- Sits between a drone's springy landing bar and the rigid block above it.
- The bar's flat middle is 76 long and 28 wide. It must be able to flex a little while clamped.
- Two M5 screws, 48 apart on the long centreline, pass through bar, pad and block.
- At a hard landing each leg pushes up with about 640 N, 225 mm from the middle.
- Exposed to rain, mud and −10 to 60 °C.
- 40 pieces a year.

If the bar were clamped hard against the block, its middle could not bend and the strain would gather at the clamp's edge. A soft layer lets the middle curve as the legs spread.

I use 3 mm rubber sheet, of EPDM, which stands rain, mud and −10 to 60 °C. It is cut to the full 76 × 28 mm of the bar's flat, so the bar never touches the block directly. Two 5.5 mm holes clear the M5 screws.

The shape is flat, so laser cutting from sheet finishes it in one step with no mould. Chloroprene sheet must not take EPDM's place there: under the laser it gives off hydrogen chloride, which is toxic and corrosive. Corners are rounded to 2 mm. The rubber will take some set under the screws, so they should be checked at service.

The part in CadQuery (millimetres):

```python
"""Bow pad."""

import cadquery as cq

M5_CLEAR = 5.5
BOW_WIDTHS = (28, 22, 10)
BOW_FLAT = 76
BOW_BOLTS = 48
BOW_PAD = 3


def make_bow_pad():  # lets the bow's middle bend
    return (
        cq.Workplane("XY")
        .box(BOW_FLAT, BOW_WIDTHS[0], BOW_PAD)
        .edges("|Z")
        .fillet(2)
        .faces(">Z")
        .workplane()
        .rarray(BOW_BOLTS, 1, 2, 1)
        .hole(M5_CLEAR)
    )


result = make_bow_pad()
```
